- Covers one end of a servo motor's stator: it keeps nine coils off the iron, holds them in shape and guides the wires between them.
- Datum: the stator's end face, z = 0, with z outward.
- Stator: nine teeth 5.6 wide, slots from radius 15.7 to 25.5 with mouths of 2.4, bore 29.5. The rotor turns inside.
- Coils: wound by needle over this part, between radius 17.2 and 23.8; their heads are 4 high. They need 3 mm of creepage to the iron. In the slots they lie in liners of 0.25 mm film, which run on through this part to z = 3.
- Four terminal pins, 1.2 in diameter and 7 long, stand on teeth at radius 25.5, their tips at z = 16.
- Metal castings around it leave 54.5 diameter at the tightest.
- The live pins need over 3 mm through air to the casting. At their end a polyester tube, bore 54.3 and wall 0.19, is therefore pushed over this part, from z = 4.4 to 19; the casting leaves 54.9 diameter round it.
- Fed from a 600 V link; hot, and later soaked in resin.
- 10,000 a year, for both ends.

The part needs thin walls, flame resistance and stiffness under winding tension, so it is moulded in PBT-GF30 V0 with the parting on the face that lies on the stator.

Its base repeats the slots and teeth and is 3 mm thick, which is the creepage asked, as long as the liners reach its top. Its bore stands 0.6 mm back from the stator's, clear of the rotor.

Lips 1.2 mm thick stand on each tooth at radius 16.3, up to z = 7.5, and keep the turns from sliding inward. Outside, a rim of 1.2 mm rises to 9 mm between coils and casting. It is 54.4 in diameter, inside the 54.5 available. The pins stand higher than the rim, so at their end it carries the insulating tube, which must not be left out: over the tube's edge the way from a pin's tip to the casting is 3.5 mm, 3.2 up to the edge and 0.3 across it. With its draft the rim measures 54.35 where the tube begins, which grips the bore of 54.3 lightly.

Nine posts of 3.2 mm rise to z = 12. The links between coils are laced to them, and a hole 3 mm deep in each top takes a pin. All nine have the hole, so one moulding fits either end. Standing walls have 1 degree of draft.

The model, in build123d:

```python
"""End insulator."""

import math
from build123d import *

def slope(length, angle):
    return length * math.tan(math.radians(angle))


STATOR_BORE = 29.5
SLOTS = 9
TOOTH_WIDTH, SLOT_MOUTH, SLOT_NECK, SLOT_TOP, SLOT_FLOOR, SLOT_R = 5.6, 2.4, 15.7, 16.7, 25.5, 1.25
INSULATOR_T, INSULATOR_HEIGHT, INSULATOR_D, INSULATOR_WALL = 3, 9, 54.4, 1.2  # 3 of creepage from the coils' heads to the stack
LIP_RADIUS, LIP_HEIGHT = 16.3, 7.5
POST_RADIUS = 25.5
POST_D = 3.2
POST_HEIGHT = 12
TERMINAL_HOLE_D = 1.3
TERMINAL_DEPTH = 3


def broken(corners):
    """A closed outline with its chamfers and rounds laid in: (diameter, z, radius of the arc that leads there, index of its corner)."""
    points = [Vector(corner[0] / 2, corner[1]) for corner in corners]
    laid = []
    for k, (corner, here) in enumerate(zip(corners, points)):
        if len(corner) == 2:
            laid.append((corner[0], corner[1], 0, k))
            continue
        kind, size = corner[2]
        back, ahead = (points[k - 1] - here).normalized(), (points[(k + 1) % len(points)] - here).normalized()
        reach = size if kind == "chamfer" else size / math.tan(math.acos(back.dot(ahead)) / 2)
        start, end = here + back * reach, here + ahead * reach
        laid += [(2 * start.X, start.Y, 0, k), (2 * end.X, end.Y, math.copysign(size, back.cross(ahead).Z) * (kind == "round"), k)]
    return laid


def half_section(outside, inside=None):
    """The half section between two outlines that both run from front to rear; with one outline it reaches the axis."""
    laid = broken(outside + (inside or [(0, outside[0][1]), (0, outside[-1][1])])[::-1])
    with BuildSketch(Plane.XZ) as sketch:
        with BuildLine():
            for (d0, z0, *_), (d1, z1, radius, _) in zip(laid, laid[1:] + laid[:1]):
                if radius:
                    RadiusArc((d0 / 2, z0), (d1 / 2, z1), radius)
                elif math.dist((d0, z0), (d1, z1)) > 1e-6:
                    Line((d0 / 2, z0), (d1 / 2, z1))
        make_face()
    return sketch.sketch


def rear_face(z):
    return Plane.XY.offset(z)


def drafted(sketch, z, length, angle):
    """A sketch at z drawn along z, either way, with draft: a positive angle narrows it, a negative one widens it."""
    with BuildPart() as body:
        for face in sketch.faces():
            face = Pos(0, 0, z) * (face if face.normal_at().Z * length > 0 else -face)
            extrude(face, amount=abs(length), taper=angle)
    return body.part


def cone_section(d, z, length, angle):
    """A round boss or core pin of diameter d at z, which narrows along its length."""
    ends = [(d, z), (d - 2 * slope(abs(length), angle), z + length)]
    return half_section(ends if length > 0 else ends[::-1])


def pin(d, z, length, angle):
    with BuildPart() as body:
        revolve(cone_section(d, z, length, angle), Axis.Z)
    return body.part


def slot_half_width(radius):
    return slope(radius, 180 / SLOTS) - TOOTH_WIDTH / 2 / math.cos(math.pi / SLOTS)


def slot_corners():
    """One slot about +X, from its mouth round the floor and back: (x, y, corner radius)."""
    side = [(STATOR_BORE / 2 - 1, SLOT_MOUTH / 2, 0), (SLOT_NECK, SLOT_MOUTH / 2, 0.3), (SLOT_TOP, slot_half_width(SLOT_TOP), 0.3), (SLOT_FLOOR, slot_half_width(SLOT_FLOOR), SLOT_R)]
    return [(x, -y, r) for x, y, r in side] + side[::-1]


def slotted_disc(outside):
    """The stator's section, with its first tooth on +X."""
    with BuildSketch() as slot:
        Polygon(*[corner[:2] for corner in slot_corners()], align=None)
        for x, y, radius in slot_corners()[1:-1]:
            fillet(slot.vertices().sort_by_distance((x, y, 0))[0], radius)
    with BuildSketch() as sketch:
        Circle(outside / 2)
        Circle(STATOR_BORE / 2, mode=Mode.SUBTRACT)
        with PolarLocations(0, SLOTS, 180 / SLOTS):
            add(slot.sketch, mode=Mode.SUBTRACT)
    return sketch.sketch


with BuildPart() as part:
    extrude(slotted_disc(INSULATOR_D), amount=INSULATOR_T)
    Cylinder(STATOR_BORE / 2 + 0.6, 2 * INSULATOR_T, mode=Mode.SUBTRACT)
    rise, bore = slope(INSULATOR_HEIGHT - INSULATOR_T, 1), INSULATOR_D - 2 * INSULATOR_WALL
    revolve(half_section([(INSULATOR_D, INSULATOR_T), (INSULATOR_D - 2 * rise, INSULATOR_HEIGHT)], [(bore, INSULATOR_T), (bore + 2 * rise, INSULATOR_HEIGHT)]), Axis.Z)
    with BuildSketch(mode=Mode.PRIVATE) as lips:
        with PolarLocations(LIP_RADIUS, SLOTS):
            RectangleRounded(1.2, TOOTH_WIDTH, 0.3)
    add(drafted(lips.sketch, INSULATOR_T, LIP_HEIGHT - INSULATOR_T, 1))
    with PolarLocations(POST_RADIUS, SLOTS):
        add(pin(POST_D, INSULATOR_T, POST_HEIGHT - INSULATOR_T, 1))
    with Locations(rear_face(POST_HEIGHT)), PolarLocations(POST_RADIUS, SLOTS):
        Hole(TERMINAL_HOLE_D / 2, TERMINAL_DEPTH)

result = part.part
```
